To find the zero of a robot joint, a sprung gauge pin on one link is pushed toward the other link while the joint creeps past. The piece wanted here gives that pin a definite low point.

- It is held in a reamed blind hole, 10 mm across and 8 mm deep, in cast iron, aluminium or steel.
- The gauge pin is 4 mm across with a pointed tip. It comes straight down the hole's axis.
- The ear that carries the gauge passes 12 mm above the hole's face and must never touch.
- A 2 mm feeler goes between the piece and the gauge pin's resting tip, which is set to suit.
- The low point must not wear or shift over years of use, among chips and coolant.
- Five joints per robot, 300 robots: 1,500 a year.

A notch cut straight into each casting would put a fine feature on a large piece, and in aluminium it would wear. A small separate pin can be hard-wearing and the same everywhere. I turn it from 42CrMo4.

It is 10.04 mm across, so it presses into the 10 mm hole and can't shift. It is 16 mm long: 8 in the hole and 8 standing out, which leaves 4 mm under the passing ear. Both ends have 0.5 mm chamfers, the lower one to start the press.

Across the top runs a milled V of 90°, 2 mm deep. It is 4 mm wide at the mouth, as wide as the gauge pin, so the tip slides down either flank to one lowest line. The V runs right across, so only its direction matters when the pin is pressed in: square to the joint's motion.

The part in build123d (millimetres):

```python
"""Gauge notch."""

from collections import namedtuple
from build123d import *

X, Y, Z = Vector(1, 0, 0), Vector(0, 1, 0), Vector(0, 0, 1)
ADD = Mode.ADD
CUT = Mode.SUBTRACT
Vee = namedtuple("Vee", "plane length depth")


def plane(x, y, z, way):
    """The face at that point which looks along way."""
    return Plane((x, y, z), x_dir=Y if abs(way.X) > 0.1 and abs(way.Y) < 0.1 else X, z_dir=way)


NOTCH_D = 10
NOTCH_SUNK = 8
NOTCH_PROUD = 8
NOTCH_DEEP = 2
PITCH = {3: 0.5, 4: 0.7, 5: 0.8, 6: 1, 8: 1.25, 10: 1.5, 12: 1.75, 16: 2, 20: 2.5, 24: 3}
STOCK = 3  # on cast faces that are machined
TIGHT = 0.01
GAUGE_NOTCH = [(0, -NOTCH_SUNK), (NOTCH_D / 2 + 2 * TIGHT, -NOTCH_SUNK, 0.5), (NOTCH_D / 2 + 2 * TIGHT, NOTCH_PROUD, 0.5), (0, NOTCH_PROUD)]
NOTCH_VEE = Vee(plane(0, 0, NOTCH_PROUD, Z), NOTCH_D + 2, NOTCH_DEEP)


def outline(corners, on=Plane.XY):
    """A sketch through corners (u, v), or (u, v, radius) where one is rounded."""
    with BuildSketch(on) as sketch:
        Polygon(*[corner[:2] for corner in corners], align=None)
        for corner in corners:
            if len(corner) > 2:
                fillet(sketch.vertices().sort_by_distance(corner[:2])[0], corner[2])
    return sketch.sketch


def spin(corners, on=Plane.XY, mode=ADD):
    """Revolves corners (r, z) about the plane's normal."""
    revolve(outline(corners, Plane(on.origin, x_dir=on.x_dir, z_dir=-on.y_dir)), Axis(on.origin, on.z_dir), mode=mode)


def chamfered(profile):
    """A turned profile's points: a corner (r, z, c) is broken by c; one with a negative c is to be rounded by that radius."""
    points = []
    for before, corner, after in zip(profile[-1:] + profile, profile, profile[1:] + profile[:1]):
        here = Vector(corner[:2])
        if len(corner) > 2 and corner[2] > 0:
            points += [tuple(here + (Vector(p[:2]) - here).normalized() * corner[2])[:2] for p in (before, after)]
        else:
            points.append((*corner[:2], *[-c for c in corner[2:]]))
    return points


def turn(profile, on=Plane.XY, mode=ADD):
    spin(chamfered(profile), on, mode)


def prism(corners, start, end, on=Plane.XY, mode=ADD):
    extrude(outline(corners, on.offset(start)), end - start, dir=on.z_dir, mode=mode)


def spotted(face, spots):
    return [face.location * Pos(x, y) for x, y in spots]


def machine(seats):
    for seat in seats:
        r = seat.d / 2
        mouth = [(r, -seat.lead), (r + seat.lead, 0), (r + seat.lead, STOCK)] if seat.lead else [(r, 1)]
        spin([(0, -seat.depth), (r, -seat.depth), *mouth, (0, mouth[-1][1])], seat.plane, CUT)


def core_size(holes):
    if holes.reamed:
        return holes.d - 0.2 if holes.d <= 13 else round(holes.d) - 0.5
    return round(holes.d - (holes.pitch or PITCH[holes.d]) + 0.01, 1) if holes.thread else holes.d


def core_depth(holes):
    return holes.depth + holes.reamed


def drill(patterns):
    tools = []
    for holes in patterns:
        r = core_size(holes) / 2
        steps = [(holes.sink[0] / 2, holes.sink[1])] if holes.sink else []
        steps += [(holes.d / 2, holes.thread or holes.depth)] * bool(holes.thread or holes.reamed) + [(r, core_depth(holes))] * bool(r)
        tops = [-0.5] + [depth for _, depth in steps]
        wall = [(radius, -z) for (radius, depth), top in zip(steps, tops) for z in (top, depth)]
        with BuildPart(mode=Mode.PRIVATE) as tool:
            spin([(0, 0.5), *wall, (0, -tops[-1] - 0.6 * r)])
        tools += [place * tool.part for place in spotted(holes.plane, holes.spots)]
    if tools:
        add(tools, mode=CUT)


def keyseat(key, r, z):
    with BuildSketch(Plane((r - key.sunk, 0, z), x_dir=Z, z_dir=X)) as slot:
        SlotOverall(key.length, key.width)
    extrude(slot.sketch, key.height, mode=CUT)


profile = GAUGE_NOTCH
holes = ()
seats = ()
keyseats = ()
vees = [NOTCH_VEE]

with BuildPart() as piece:
    turn(profile)
    machine(seats)
    drill(holes)
    for seat in keyseats:
        keyseat(*seat)
    for face, length, deep in vees:
        prism([(0, -deep), (deep + 1, 1), (-deep - 1, 1)], -length / 2, length / 2, Plane(face.origin, x_dir=face.y_dir, z_dir=face.x_dir), CUT)

result = piece.part
```
